- Fills the space on a motor shaft between the rotor and the rear bearing.
- Datum: the rotor's rear face. The bearing's inner ring starts 1.5 mm behind it.
- Shaft: 8.004 mm. The part slides on by hand.
- Rotor side: an aluminium sleeve whose flat end face runs from 8.6 to 10.4 mm in diameter, then a magnetised steel core from 11 mm outward.
- Bearing side: inner ring 12.5 mm outside. The outer ring, which stands still, begins at 13 mm.
- Worst load: 565 N of thrust pressing it between sleeve and ring, if the press fits on the shaft take none.
- Up to about 90 °C, 600 rpm.
- 20,000 a year.

A steel washer would lead the core's magnetism into the bearing. This ring is therefore plastic, and glass-filled because it may be squeezed while warm. PA6-GF30 moulds to size with no further work.

Between the chamfers, the sleeve's end face gives about 24 mm² of contact, so the full 565 N presses with some 24 MPa. That suits the material for a short hold. Creep under a long one at 90 °C should be checked on a sample.

The ring is 1.5 mm long. Its bore is 8.15 mm, loose on the shaft, with a 0.3 mm chamfer at one end to help it on. The outside is 11.5 mm, which covers the sleeve's end and stays inside the 12.5 mm inner ring, so it cannot rub on the ring that stands still.

CAD program (build123d, mm):

```python
"""Spacer. z = 0 lies on the bearing's inner ring; the chamfered end, at z = 1.5, lies on the rotor's rear face."""

from build123d import *

LEAD_IN = 0.3
JOURNAL_D = 8.0
SPACER_D, SPACER_L = 11.5, 1.5


def ring(outer, bore, length, edge=0.0):
    with BuildPart() as body:
        with BuildSketch():
            Circle(outer / 2)
            Circle(bore / 2, mode=Mode.SUBTRACT)
        extrude(amount=length)
        if edge:
            chamfer(body.edges().filter_by(GeomType.CIRCLE), edge)
    return body.part


with BuildPart() as spacer:
    add(ring(SPACER_D, JOURNAL_D + 0.15, SPACER_L))
    chamfer(spacer.edges().group_by(Axis.Z)[-1].sort_by(SortBy.RADIUS)[0], LEAD_IN)

result = spacer.part
```
